Waiters load 10 kg of plates and glasses on this shelf of a serving robot, often all at one end, and wipe it down many times a day. It hangs between two uprights 436 mm apart, on a 5 mm thick bracket at each side that is 112 mm long and has five holes of 5 mm at a pitch of 24.65 mm, 188 mm from the centre plane; because the uprights lean, the brackets' middle lies up to 49.3 mm ahead of or behind the shelf's own middle, depending on the height chosen. It should take a 320 mm platter, stay within 500 mm fore and aft, and keep glasses from sliding off; with two shelves to a robot, 4,000 are needed a year.

With the brackets 49 mm off centre, one end hangs out 234 mm, and all 100 N may stand there. A flat 3.04 mm aluminium sheet would bear that but sag by about 6 mm. Folding up the edges solves this and also stops the glasses: with side lips 20 mm high the section is some 13 times stiffer, and the sag drops to around half a millimetre.

The tray is laser cut and folded, since press tools don't pay at 4,000 a year. The lips are separate, 420 mm long at the sides and 368 mm at the ends, so the round corners stay open. They need no drawing or welding and are easy to wipe. The price is that spilt drink can run out there. An ordinary glass can't: the corner radius is only 20 mm, so the lips' ends stand 40 mm apart across each corner, less than the width of its foot. A rounder corner of 52 mm would shorten the lips and leave 85 mm, and most glasses are narrower at the foot.

At 430 × 482 mm it clears each upright by 3 mm. Three 4 mm holes a side, 49.3 mm apart, take pressed studs. At either extreme two of the three still meet bracket holes, and the tray fits both ways round. Powder coating gives a washable surface.

The part in FreeCAD (millimetres):

```python
"""Tray."""

import math
import FreeCAD as App
import Part
from FreeCAD import Vector

SIDES = (1, -1)  # right, left
LEAN = 15
TRAY_WIDTH, TRAY_LENGTH, TRAY_T, TRAY_R, TRAY_CORNER = 430, 482, 3.04, 4, 20
SIDE_LIP, END_LIP = (420, 20), (368, 15)  # their ends stand 40 apart across a corner, less than a glass's foot
TRAY_LEVELS = [514 + 92 * k for k in range(6)]
STUD_X = 188


def tan(angle):
    return math.tan(math.radians(angle))


def fold(width, t, r):
    """A quarter bend up that starts at the origin, on the sheet's underside, and leads along y."""
    points = [(-width / 2, 0, 0), (width / 2, 0, 0), (width / 2, 0, t), (-width / 2, 0, t)]
    edge = Part.Face(Part.makePolygon([Vector(*p) for p in points + points[:1]]))
    return edge.revolve(Vector(0, 0, t + r), Vector(1, 0, 0), 90)


def leg(width, length, corner, t, r):
    """The flat leg after a bend."""
    flat = Part.makeBox(width, t, length, Vector(-width / 2, r, t + r))
    top = t + r + length
    tips = [e for e in flat.Edges
            if abs(e.CenterOfMass.z - top) < 0.01 and abs(abs(e.CenterOfMass.x) - width / 2) < 0.01]
    return flat.makeFillet(corner, tips)


HOLE_PITCH = (TRAY_LEVELS[1] - TRAY_LEVELS[0]) * tan(LEAN)
STUDS = [(s * STUD_X, k * HOLE_PITCH) for s in SIDES for k in (-2, 0, 2)]

turn = TRAY_T + TRAY_R
x, y = TRAY_WIDTH / 2 - turn, TRAY_LENGTH / 2 - turn

tray = Part.makeBox(2 * x, 2 * y, TRAY_T, Vector(-x, -y, 0))
tray = tray.makeFillet(TRAY_CORNER, [e for e in tray.Edges if e.BoundBox.ZLength > TRAY_T / 2])
for stud_x, stud_y in STUDS:
    tray = tray.cut(Part.makeCylinder(2, TRAY_T + 2, Vector(stud_x, stud_y, -1)))

lips = []
for at, heading, (length, height) in (((x, 0), 0, SIDE_LIP), ((-x, 0), 180, SIDE_LIP), ((0, y), 90, END_LIP), ((0, -y), 270, END_LIP)):
    start = App.Placement(Vector(*at, 0), App.Rotation(Vector(0, 0, 1), heading - 90))
    for shape in (fold(length, TRAY_T, TRAY_R), leg(length, height - turn, 4, TRAY_T, TRAY_R)):
        lips.append(shape.transformed(start.toMatrix()))

result = tray.multiFuse(lips).removeSplitter()
Part.show(result)
```
